Forty drones a year need a bulkhead near the nose, with its front face 102 mm behind the tip, that keeps the pod's section and ends the battery tray. Measured from the pod's axis, the outer skin there is 41 mm in half width, 65 mm high and 34 mm deep, with a 2 mm wall; above z = 0 it is a cover that lifts off. A 2 mm lip runs inside each side from z = 0 to 8 mm. The 4 mm tray arrives from behind with its underside at z = -4 and a tongue 30 mm wide. Two M4 screws from the front, at y = ±18, z = 7, hold a 24 g balance plate under 8 g of launch acceleration, and their nuts have barrels 5.2 mm across and 4 mm long. A thin sensor lead passes low on the left. Below the tray, a 9 mm upright keel is glued to the frame's back. In a hard landing the belly skid, centred 207 mm behind the tip, pushes up on the keel with 2400 N, which goes into the tray, this frame and another frame 277 mm behind the tip.

This is a flat piece, and at launch the balance plate presses on it with only 0.024 × 8 × 9.81 ≈ 2 N. Landing loads it far more: through the keel and the tray's tongue come about 2400 × (277 - 207) / (277 - 106) ≈ 980 N, but in the plane of the sheet. Laser-cut birch plywood suits it, bonds well to the lower skin and tray, and needs no tool.

I take 4 mm, which matches the nuts' barrels, so they can be driven in from behind with their flanges bearing on the wood. Their holes are 5.2 mm. At landing, the wood under the tray's slot, 28 mm deep on the right and 20 mm net at the lead's hole, is sheared at about 980 / (4 × 48) ≈ 5 N/mm²; birch plywood bears about 9. The keel's glued end is too small, though: the tongue takes some 200 N, which leaves 780 / (9 × 28) ≈ 3.1 N/mm² on the frame's face, and between its plies birch plywood bears only about 2.5. A 6 × 6 mm spruce strip must therefore be glued upright into the corner on each side of the keel, over its full height; even all 980 N then make only 980 / (21 × 28) ≈ 1.7 N/mm², and the strips clear the lead's hole. The outline stays 0.1 mm inside the skin, for glue below z = 0 and to leave the cover free above it, and follows the smaller of the sections at its two faces, so a square-cut edge fits the tapering nose.

The tray's tongue enters a slot 30.2 mm wide and 4.5 mm high; the extra height allows for plywood that varies in thickness. Notches in both sides, from z = 0 to 8.1, let the lip run past without a joint. An 8 mm hole at y = -15, z = -16 passes the lead.

The part in build123d (millimetres):

```python
"""Nose frame, drawn flat: x is the pod's y (to the right), y is the pod's z (up), both from the pod's axis; z runs aft from the front face."""

import functools
import math
from build123d import *

BOND = 0.1  # glue line
PLY_TRAY = 4
POD_ROWS = [  # x, half width at the chine, height of the back, depth of the keel
    (0, 0, 0, 0), (16, 15, 21, 11), (50, 27, 42, 20), (120, 45, 71, 38), (200, 62, 91, 49), (300, 73, 101, 53), (400, 78, 101, 56), (480, 80, 99, 58),
    (620, 83, 93, 62), (750, 85, 86, 66), (830, 86, 83, 69), (910, 82, 80, 66), (990, 68, 76, 56), (1045, 50, 66, 45), (1095, 27, 52, 31)]
KEEL_FLAT = 0.42  # share of the half width
UPPER_CHINE = (0.94, 0.55)  # shares of the half width and of the height
BACK_FLAT = 0.5
POD_WALL = 2
NOSE_FRAME_X = 102
TRAY_Z = -4
NOSE_TENON = 30
MORTISE_PLAY = 0.5
DRIVE_NUT = (12, 1, 5.2, 4)  # flange and barrel, diameter and length
NOSE_LIP = 2
NOSE_LIP_TOP = 8
AIR_LEAD_WAYS = ((-15, -16), (-32, -18))
TRIM_SCREWS = [(18, 7), (-18, 7)]


def smooth(rows, x):
    """The row at x, on curves that pass through the given rows and never overshoot them."""
    steps = [b[0] - a[0] for a, b in zip(rows, rows[1:])]
    rates = [[(v - u) / h for u, v in zip(a, b)] for a, b, h in zip(rows, rows[1:], steps)]
    slopes = [rates[0], *([2 * p * q / (p + q) if p * q > 0 else 0 for p, q in zip(a, b)] for a, b in zip(rates, rates[1:])), rates[-1]]
    k = max(0, min(sum(row[0] <= x for row in rows) - 1, len(steps) - 1))
    h = steps[k]
    t = (x - rows[k][0]) / h
    return [(1 + 2 * t) * (1 - t) ** 2 * a + t * (1 - t) ** 2 * h * p + t * t * (3 - 2 * t) * b + t * t * (t - 1) * h * q
            for a, b, p, q in zip(rows[k], rows[k + 1], slopes[k], slopes[k + 1])][1:]


def outline(corners, plane=Plane.XY):
    """A closed wire through corners (u, v); a third number rounds that corner, from so far along each side."""
    points, runs, edges = [Vector(*c[:2]) for c in corners], [], []
    for k, corner in enumerate(corners):
        run = [points[k]]
        if len(corner) > 2:
            a, b = (points[k - 1] - points[k]).normalized(), (points[(k + 1) % len(points)] - points[k]).normalized()
            half = math.radians(a.get_angle(b)) / 2
            run = [points[k] + way * corner[2] for way in (a, (a + b).normalized() * ((1 - math.sin(half)) / math.cos(half)), b)]
        runs.append([plane.from_local_coords(p) for p in run])
    for run, after in zip(runs, runs[1:] + runs[:1]):
        edges += [Edge.make_three_point_arc(*run)] if len(run) > 1 else []
        edges.append(Edge.make_line(run[-1], after[0]))
    return Wire(edges)


def symmetric(corners):
    return [*corners, *[(-c[0], *c[1:]) for c in reversed(corners)]]


def profile(corners):
    """Adds the face inside these corners to the sketch."""
    face = Face(outline(corners))
    add(face if face.normal_at().Z > 0 else -face)


@functools.cache
def pod_size(x, wall=0.0):
    """Half width of the back and of the belly, height and depth at x, so far inside the outer face."""
    rows = [(math.sqrt(row[0]), *row[1:]) for row in POD_ROWS]
    turns = [math.radians(a) for a in range(-80, 81, 10)] if wall else [0]
    near = [(smooth(rows, math.sqrt(max(x + wall * math.sin(a), 0))), wall * math.cos(a)) for a in turns]
    return [min(row[k] - share * depth for row, depth in near) for k, share in ((0, 1), (0, 1.25), (1, 1), (2, 1))]


def back_corners(size):
    w, _, h, _ = size
    return [(w, 0), (UPPER_CHINE[0] * w, UPPER_CHINE[1] * h, 0.06 * w), (BACK_FLAT * w, h, 0.45 * w)]


def belly_corners(size):
    _, w, _, k = size
    return [(KEEL_FLAT * w, -k, 0.13 * w), (w, 0)]


def ring_corners(size):
    return [*belly_corners(size), *back_corners(size)[1:]]


def frame_sketch(x, thickness):
    """Adds the outline that fits inside the pod from x to x + thickness."""
    profile(symmetric(ring_corners([min(pair) for pair in zip(pod_size(x, POD_WALL + BOND), pod_size(x + thickness, POD_WALL + BOND))])))


def holes(d, places):
    with Locations(*places):
        Circle(d / 2, mode=Mode.SUBTRACT)


def mortise(width, z, thickness):
    with Locations((0, z - BOND)):
        Rectangle(width + 2 * BOND, thickness + MORTISE_PLAY, align=(Align.CENTER, Align.MIN), mode=Mode.SUBTRACT)


def notches(inner, low, high):
    """Cuts into both edges of a frame."""
    for side in (1, -1):
        add(Face(outline([(side * y, z) for y, z in ((inner, low), (90, low), (90, high), (inner, high))])), mode=Mode.SUBTRACT)


with BuildPart() as frame:
    with BuildSketch():
        frame_sketch(NOSE_FRAME_X, PLY_TRAY)
        mortise(NOSE_TENON, TRAY_Z, PLY_TRAY)
        holes(8, AIR_LEAD_WAYS[:1])
        holes(DRIVE_NUT[2], TRIM_SCREWS)
        notches(pod_size(NOSE_FRAME_X, POD_WALL + BOND + NOSE_LIP)[1] - 0.5, TRAY_Z + PLY_TRAY, NOSE_LIP_TOP + BOND)
    extrude(amount=PLY_TRAY)

result = frame.part
```
